A hand-pushed trolley pulls one end of an energy chain along with it. This part links the two.

Datum: the middle of the trolley's underside. x is the direction of travel, y points toward the chain, z up.
- Trolley: a steel base plate reaches y 52.5. A side plate 20 mm thick stands against it, to y 72.5, with a flat foot 100 mm long. Both undersides lie at z 0.
- A pipe 60.3 mm across hangs from the trolley at the datum.
- Chain end bracket: 110 mm along x and 40 mm along y, centred at y 250, hung with its seat at z −8. It has two M6 screws at x ±45 that reach 8 mm past the seat.
- Load: 100 N at the chain end, in any direction.
- Two a year, used indoors.

The seat lies 8 mm under the trolley, so a flat 8 mm plate welded beneath it puts the chain bracket at the right height with no bend or packing. It is laser-cut from S235.

- It starts at y 42.5. There it laps 10 mm under the base plate and the full 20 mm under the side plate, and still clears the hanging pipe by 12 mm.
- It ends at y 270, flush with the chain bracket. Its 110 mm width is the bracket's length.
- Two M6 threads at x ±45, y 250 run through the plate, so the 8 mm screws need no nuts.
- 100 N at the bracket acts 177 mm beyond the side plate. That is 17.8 N m on a section of 110 × 8 mm, or 15 MPa.
- The corners are rounded to 6 mm, since the trolley moves near the operator.

The model, in CadQuery:

```python
"""Pendant tow bar. z 0 is its underside, the chain bracket's seat, 8 mm below the datum; x and y are the datum's."""

import cadquery as cq


def row(count, pitch):
    """Evenly spaced places about zero."""
    return [(k - (count - 1) / 2) * pitch for k in range(count)]


def grid(columns, x_pitch, rows, y_pitch, centre=(0, 0)):
    return [(centre[0] + x, centre[1] + y) for y in row(rows, y_pitch) for x in row(columns, x_pitch)]


RUNWAY_AT = (105, -950, 3690)
TROLLEY_GAP = 105
LOOP_TRAY_AT = (1330, -700, 3275)
LAMP_BOX_FIXING = (grid(1, 0, 2, 90), 6, 8)
SMALL_CARRIER_W = 40
TOW_BAR_W, TOW_BAR_T = 110, 8


def make_pendant_tow_bar():
    lane = LOOP_TRAY_AT[1] - RUNWAY_AT[1]
    near, far = TROLLEY_GAP / 2 - 10, lane + SMALL_CARRIER_W / 2
    return (
        cq.Workplane("XY", origin=(0, near, 0))
        .box(TOW_BAR_W, far - near, TOW_BAR_T, centered=(True, False, False))
        .edges("|Z")
        .fillet(6)
        .faces(">Z")
        .workplane(origin=(0, 0, 0))
        .pushPoints([(x, lane) for _, x in LAMP_BOX_FIXING[0]])
        .hole(6)
    )


result = make_pendant_tow_bar()
```
